This short piece of shin joins the ankle fitting of an above-knee prosthetic leg to the shin frame above it. Measured up from its lower end, which stands on the fitting's shoulder, a 30.06 mm plug with a 0.5 mm root radius fills it to 40 mm, and a split clamp with a 34.04 mm bore grips its outside from 22 to 64 mm; with the clamp open it must slide and turn. Above the plug it has to house a round sensor board of 28.4 mm and, at its upper end, a rubber plug 6 mm high made for a 30 mm bore. It carries 4,130 N along its axis and, when that load stands on the toe about 130 mm ahead of it, 540 N m of bending, in sweat and rain, and 3,000 are needed a year.

The neighbours ask for a press fit inside and a sliding fit outside. I make the bore 30 mm, 0.06 mm under the plug, and the outside 34 mm, which leaves 0.04 mm in the open clamp above the plug. Lower down a plain tube wouldn't slide: the plug, of titanium with an 18 mm bore, swells the outside by 0.05 mm, which would make it 0.01 mm too big for the clamp from 22 to 40 mm. So the outside of the lower 50 mm is turned to 33.95 mm, which the plug then brings to 34. It reaches 10 mm past the plug, because the swelling takes about that far to die out. There the wall, just under 2 mm, has a section modulus of 1,500 mm³, so 540 N m bends it with 360 MPa. The load along the axis adds 21, and with the 105 or so by which the plug stretches the wall round, the combined stress comes to some 445. Aluminium 7075-T6 yields at about 500 and stays light. Bare, it would pit in sweat, the more so against titanium, so the tube is anodised, and its diameters hold with the coat on.

Plug and clamp overlap from 22 to 40 mm. From there to 50 mm the closed clamp may stand up to 0.05 mm clear, and the wall bears the bending alone, within the stress above. At 64 mm long it ends level with the top of the clamp. The lower inside edge has a 0.5 mm chamfer, without which it would ride on the plug's root radius instead of the shoulder. A 0.8 mm chamfer on the upper outside edge leads it into the clamp. It is turned and bored from drawn tube, and other lengths need only a different cut.

CAD program (CadQuery, mm):

```python
"""Tube."""

import cadquery as cq

LEAD_IN = 0.4
PLUG_ROOT_R = 0.5
TUBE_D = 34
TUBE_WALL = 2
TUBE_L = 64
TUBE_FOOT = (33.95, 50)  # outside and height: the pressed-in plug swells it to 34, and the swelling dies out 10 above the plug


def tube(outside, inside, length):
    return cq.Workplane("XY").circle(outside / 2).circle(inside / 2).extrude(length)


result = (
    tube(TUBE_D, TUBE_D - 2 * TUBE_WALL, TUBE_L)
    .cut(tube(TUBE_D + 1, *TUBE_FOOT))
    .faces(">Z")
    .edges(cq.selectors.RadiusNthSelector(-1))
    .chamfer(2 * LEAD_IN)
    .faces("<Z")
    .edges(cq.selectors.RadiusNthSelector(0))
    .chamfer(PLUG_ROOT_R)
)
```
